- Hand grip on the screw that engages a welding carriage's drive; three turns from in to out.
- Datum: outer face of the side panel, on the screw's axis.
- Shaft end: plain, 6.31 mm diameter, from 1 to 15 mm in front of the panel when engaged. It moves out by 3.75 mm.
- The deck's top lies 22.7 mm below the axis and ends 39 mm in front of the panel. The grip should not stick out past it.
- Torque: about 0.14 N m, with gloves on.
- Must be removable, since the panel comes off over the shaft.
- Spatter and dust.
- 200 a year.

Spatter would mark a plastic grip, so this is a plain aluminium cylinder, turned from bar. With 22.2 mm diameter it asks for 0.14 / 0.0111 = 13 N at the rim. It also leaves 11.6 mm above the deck for gloved fingertips; a bigger knob would take that room away.

It is 25 mm long. Standing 1 mm off the panel, it ends 29.8 mm out when disengaged, inside the deck's edge. The rims have 0.8 mm chamfers.

The bore is 6.35 mm and runs right through, with a small chamfer at the panel end to find the shaft. An M4 set screw, 6 mm from that end, bears on the shaft well within its 14 mm. There are 7.9 mm of metal around the bore, so a 6 mm screw sinks below the surface. Loosening it frees the knob and then the panel.

The model, in build123d:

```python
"""Clutch knob. z = 0 is its panel end, 1 mm in front of the panel when engaged, and z points away from the panel."""

from build123d import *

X = Vector(1, 0, 0)
Z = Vector(0, 0, 1)
CUT = Mode.SUBTRACT
ROD_BORE = 22.225
CLUTCH_KNOB_L = 25
SHAFT_BORE = 6.35


def at(origin, up=Z, across=None):
    """The place whose z axis is up and whose x axis is across."""
    return Plane(origin=origin, x_dir=across, z_dir=up).location


def drill(points, out, d, depth, mouth=None):
    """Holes into a face that looks along out, countersunk to the diameter mouth."""
    with Locations(*(at(p, out) for p in points)):
        Cylinder(d / 2, depth, align=(Align.CENTER, Align.CENTER, Align.MAX), mode=CUT)
        if mouth:
            Cone(d / 2, mouth / 2, (mouth - d) / 2, align=(Align.CENTER, Align.CENTER, Align.MAX), mode=CUT)


def polygon(points, plane=Plane.XY, rounds=()):
    """A sketch through points; rounds gives (corner number, radius)."""
    with BuildSketch(plane) as sketch:
        with BuildLine():
            Polyline(*points, close=True)
        make_face()
        for corner, radius in rounds:
            fillet(sketch.vertices().sort_by_distance((*points[corner], 0))[0], radius)
    return sketch.sketch


def turned(*outline, mode=Mode.ADD):
    """A body of revolution about z through (radius, z) points."""
    revolve(polygon(outline, Plane.XZ), Axis.Z, mode=mode)


def stepped(*steps, start=0, edge=0.4):
    """A shaft along z of (diameter, length) steps, with its outer corners chamfered."""
    radii = [0, *(d / 2 for d, _ in steps), 0]
    outline, z = [(0, start)], start
    for k, (d, length) in enumerate(steps):
        r = d / 2
        outline += [(r - edge, z), (r, z + edge)] if r - radii[k] > edge + 0.05 else [(r, z)]
        z += length
        outline += [(r, z - edge), (r - edge, z)] if r - radii[k + 2] > edge + 0.05 else [(r, z)]
    turned(*outline, (0, z))


d = ROD_BORE
length = CLUTCH_KNOB_L
bore = SHAFT_BORE

with BuildPart() as knob:
    stepped((d, length), edge=0.8)
    drill([(0, 0, 0)], -Z, bore, length, bore + 0.8)
    drill([(d / 2, 0, 6)], X, 4, d / 2)

result = knob.part
```
